- The job: keep a drone wing's upper skin from sagging or buckling between its ribs, along a line 44 mm behind the wing's datum.
- The skin is 1 mm ASA, and the part lies against its inside. Height of that inner face over the chord plane, by distance from the aircraft's centre line: 13.9 at 111 mm, 15.3 at 400, 16.3 at 600, 16.9 at 800, 16.9 at 899.
- It starts at the root rib, at 111 mm, and ends in the rib at 896. It crosses 3 mm ribs at 248, 388, 437, 540 and 660, which can be notched.
- A servo housing below reaches 8 mm over the chord plane, from 719 to 774 mm.
- Air load 0.7 kPa at worst; neighbouring stiffeners are 42 mm away.
- The wing stands in the sun.
- 120 a year, two per aircraft.

Heat decides the material. Over 788 mm, ASA grows about 2 mm in 30 K and carbon or wood hardly at all, so a stiffener of either would strain the bond or bow the skin. I use ASA, like the skin.

The part is a flat blade on edge, 1.5 mm thick, laser-cut from sheet. Its top edge follows the skin's gentle curve, so it needs no forming and is bonded without being sprung into place.

Depth is 7 mm all along. At the servo there are about 8.7 mm between skin and housing, so this leaves a little under 2 mm. The longest bay is 233 mm. The load is 0.7 kPa × 42 mm = 0.03 N/mm, which bends the blade with 0.2 N m. On 12.3 mm³ that is 16 MPa, without counting the skin's help, and ASA holds more than twice that. Sag is another matter: at 2 GPa the blade alone, with 43 mm⁴, would bow 13 mm in that bay. Bonded to its 42 mm of skin it has about 180 mm⁴, and the two bow about 3 mm at the worst load, with the ends taken as hinged. So the bond must run the whole length without gaps. Lift draws this skin outward, so at the worst load in flight the blade bows away from the servo housing. Pressed inward, it would close the 1.7 mm there and touch the housing at about 0.4 kPa. Even depth also lets every rib have the same notch depth.

The model, in OpenSCAD:

```openscad
// Fourth upper stringer. The finished blade lies flat: x runs out from the aircraft's centre line, y up from the chord plane, z through its thickness.

$fn = 96;

GLUE = 0.15;  // bond line
PLY = 3;
HALF_SPAN = 1250;
ROOT_Y = 100;
ROOT_TRAIL_X = -116;
TRAIL_SWEEP = 1.5;
SKIN = 1;
CHORDS = [[ROOT_Y, 283], [400, 260], [600, 239], [800, 214], [1000, 180], [1090, 156],
          [1165, 124], [1205, 96], [1232, 65], [HALF_SPAN - SKIN, 22]];
WING_FOIL = [0.048, 0.122, 11];  // nose, shoulder, slope of the upper line
STRAIGHT_RUN = 0.33;
ROOT_FLANGE = 3;
ROOT_PLUG = 8;
OUTER_RIB_Y = 896;
STRINGER_THICK = 1.5;
STRINGER_DEPTH = 7;
STRINGER_ROOT = ROOT_Y + ROOT_FLANGE + ROOT_PLUG + GLUE;
STRINGER_X = -44;
SPLINE_STEPS = 16;  // facets between stations

function hermite(a, b, p, q, t) =
    (1 + 2 * t) * pow(1 - t, 2) * a + t * pow(1 - t, 2) * p
    + t * t * (3 - 2 * t) * b + t * t * (t - 1) * q;

function bezier(poles, t) =
    len(poles) == 1 ? poles[0]
    : bezier([for (i = [0:len(poles) - 2]) poles[i] * (1 - t) + poles[i + 1] * t], t);

function root_of(rising, low, high, n = 42) =
    n == 0 ? low
    : let (middle = (low + high) / 2)
      rising(middle) < 0 ? root_of(rising, middle, high, n - 1)
                         : root_of(rising, low, middle, n - 1);

// A smooth curve through the chords that never overshoots them.
last_chord = len(CHORDS) - 1;
steps = [for (k = [0:last_chord - 1]) norm(CHORDS[k + 1] - CHORDS[k])];
rates = [for (k = [0:last_chord - 1]) (CHORDS[k + 1] - CHORDS[k]) / steps[k]];
slopes = [for (k = [0:last_chord])
    k == 0 ? rates[0]
    : k == last_chord ? rates[k - 1]
    : [for (i = [0, 1]) 2 * rates[k - 1][i] * rates[k][i] / (rates[k - 1][i] + rates[k][i])]];

function faired(k, t) =
    hermite(CHORDS[k], CHORDS[k + 1], steps[k] * slopes[k], steps[k] * slopes[k + 1], t);

function trail_at(y) = ROOT_TRAIL_X - (y - ROOT_Y) * tan(TRAIL_SWEEP);

function chord_at(y) =
    let (k = max([for (i = [0:last_chord - 1]) if (CHORDS[i][0] <= y) i]),
         share = root_of(function(t) faired(k, t)[0] - y, 0, 1))
    faired(k, share)[1];

// The height of the wing's upper line over the chord plane, inset from the outer skin.
function wing_z(x, y, inset = 0) =
    let (nose = WING_FOIL[0], shoulder = WING_FOIL[1], slope = WING_FOIL[2],
         chord = chord_at(y),
         core = chord - SKIN,
         grow = SKIN - inset,
         lead_x = trail_at(y) + chord - inset,
         tail_x = trail_at(y) + SKIN,
         on_run = function(u) [u, (u - tail_x) * tan(slope) + grow],
         run_x = tail_x + STRAIGHT_RUN * core,
         poles = [[lead_x, 0],
                  [lead_x, nose * core + 0.8 * grow],
                  [lead_x - 0.12 * core - 0.6 * grow, shoulder * core + grow],
                  on_run(tail_x + 0.58 * core),
                  on_run(run_x)])
    x > run_x ? bezier(poles, root_of(function(t) x - bezier(poles, t)[0], 0, 1))[1]
              : on_run(x)[1];

// Tangents that give a spline through evenly spaced points continuous curvature.
function relaxed(p, m, n = 50) =
    n == 0 ? m
    : relaxed(p, [for (i = [0:len(p) - 1])
          i == 0 || i == len(p) - 1 ? m[i]
          : (3 * (p[i + 1] - p[i - 1]) - m[i - 1] - m[i + 1]) / 4], n - 1);

function end_tangent(a, b, c, d) = (-11 * a + 18 * b - 9 * c + 2 * d) / 6;

function spline(p) =
    let (e = len(p) - 1,
         m = relaxed(p, [for (i = [0:e])
             i == 0 ? end_tangent(p[0], p[1], p[2], p[3])
             : i == e ? -end_tangent(p[e], p[e - 1], p[e - 2], p[e - 3])
             : (p[i + 1] - p[i - 1]) / 2]))
    [for (i = [0:e - 1], j = [0:SPLINE_STEPS - 1])
         hermite(p[i], p[i + 1], m[i], m[i + 1], j / SPLINE_STEPS),
     p[e]];

// A flat stiffener of even depth along a curved edge.
module blade(edge, drop, thick) {
    bonded = spline(edge);
    free = [for (i = [len(bonded) - 1:-1:0]) bonded[i] - [0, drop]];
    linear_extrude(height = thick)
        polygon(concat(bonded, free));
}

function stringer_edge(x, y) =
    min([for (side = [1, -1]) wing_z(x + side * STRINGER_THICK / 2, y, SKIN + GLUE / 2)]);

module make_stringer(x, start, last) {
    stations = [for (k = [0:8]) start + (last + PLY - start) * k / 8];
    blade([for (y = stations) [y, stringer_edge(x, y)]], STRINGER_DEPTH, STRINGER_THICK);
}

make_stringer(STRINGER_X, STRINGER_ROOT, OUTER_RIB_Y);
```
